- A pneumatic cylinder shuts one comb of a robot's sack gripper. This part is the pivot for its rear eye.
- Datum: the side face of a 40 x 40 mm aluminium profile; distances are measured out from it.
- The eye is 16 mm wide with a 16 mm bore, rounded to 15 mm radius. Its middle must stand 44 mm out.
- A steel foot plate, 12 mm thick, lies on the profile and has a 20.4 mm hole on the pivot's axis. It takes the tilting load.
- An M8 screw comes through the profile on the same axis and reaches 13 mm past its face.
- The cylinder pushes with 1.87 kN across the axis and swings a few degrees.
- 600 a year, two per gripper; dusty air.

This is a stub loaded sideways at 44 mm, so I turn it from bright bar in three steps. A 20 mm spigot, 12 mm long, fills the foot plate's hole and centres the post for welding. A 30 mm body carries the eye out to 35.8 mm and gives it a broad shoulder. A journal of 15.95 mm and 16.4 mm long lets the eye turn with slight play.

The worst section is the spigot where it leaves the foot: 1,870 × 32 = 60 N·m, or 78 MPa with the screw hole allowed for. The journal sees 39 MPa. S355 yields at over four times the 78 MPa. Its strength doesn't help the weld, though, which is loaded with every sack and tires at the same stress in any steel. At 78 MPa it would crack in time, so it goes not on the spigot but round the 30 mm body, as a 5 mm fillet on the foot plate's outer face; the plate is 40 mm wide and just has room for it. There the same 60 N·m give 60,000 / (π × 15² × 3.5) = 24 MPa in the throat, against some 26 MPa that a fillet bears for good. That margin is thin, so the fillet must be full size where the cylinder's push bends it, on the two sides that face along the profile.

The base is tapped M8, 18 mm deep, for the screw through the profile. The outer end is tapped M6, 14 mm deep, so that a screw and washer keep the eye on and let the cylinder come off without disturbing the post.

CAD program (build123d, mm):

```python
"""Cylinder post."""

from build123d import *

PROFILE = 40
PROFILE_X = 105
ARM_X = 185
ARM_T = 20
LEVER_T = 12
LEVER_X = ARM_X - ARM_T / 2 - LEVER_T / 2
POST_D, POST_SPIGOT, POST_JOURNAL, EYE_W = 30, 20, 16, 16
POST_FOOT_T = 12
PITCH = {3: 0.5, 4: 0.7, 5: 0.8, 6: 1, 8: 1.25, 10: 1.5, 12: 1.75, 16: 2, 20: 2.5}
CUT = Mode.SUBTRACT
FLIP = Rot(180, 0, 0)


def barrel(d, start, end, places=((0, 0),), mode=Mode.ADD):
    """Cylinders along the z of each place."""
    with Locations(*places):
        with Locations((0, 0, (start + end) / 2)):
            Cylinder(d / 2, abs(end - start), mode=mode)


def tapped(d, depth, places):
    """Blind tapped holes that go in against the z of each place; the tap drill runs three pitches deeper."""
    barrel(d, -depth, 0, places, CUT)
    barrel(round(d - PITCH[d] + 0.01, 1), -depth - 3 * PITCH[d], 0, places, CUT)


def turned(outline):
    """A body of revolution about z from (radius, height) corners."""
    revolve(Face(Wire.make_polygon([(r, 0, z) for r, z in outline])), Axis.Z)


def stepped(steps, lead=1):
    """Outline of a shaft from (diameter, from, to) steps, with a lead-in on each end and shoulder."""
    corners = []
    for before, (d, a, b), after in zip([(0,)] + steps[:-1], steps, steps[1:] + [(0,)]):
        corners += [(d / 2 - lead, a), (d / 2, a + lead)] if d - before[0] > 4 * lead else [(d / 2, a + 2 * lead * (0 < d - before[0] < lead))]
        corners += [(d / 2, b - lead), (d / 2 - lead, b)] if d - after[0] > 4 * lead else [(d / 2, b - 2 * lead * (0 < d - after[0] < lead))]
    return [(0, steps[0][1]), *corners, (0, steps[-1][2])]


POST_L = LEVER_X - EYE_W / 2 - 0.2 - PROFILE_X - PROFILE / 2
CYLINDER_POST = [(POST_SPIGOT, 0, POST_FOOT_T), (POST_D, POST_FOOT_T, POST_L), (POST_JOURNAL - 0.05, POST_L, POST_L + EYE_W + 0.4)]

with BuildPart() as post:
    turned(stepped(CYLINDER_POST, 0.5))
    tapped(8, 18, [FLIP])
    tapped(6, 14, [Pos(0, 0, CYLINDER_POST[-1][2])])

result = post.part
```
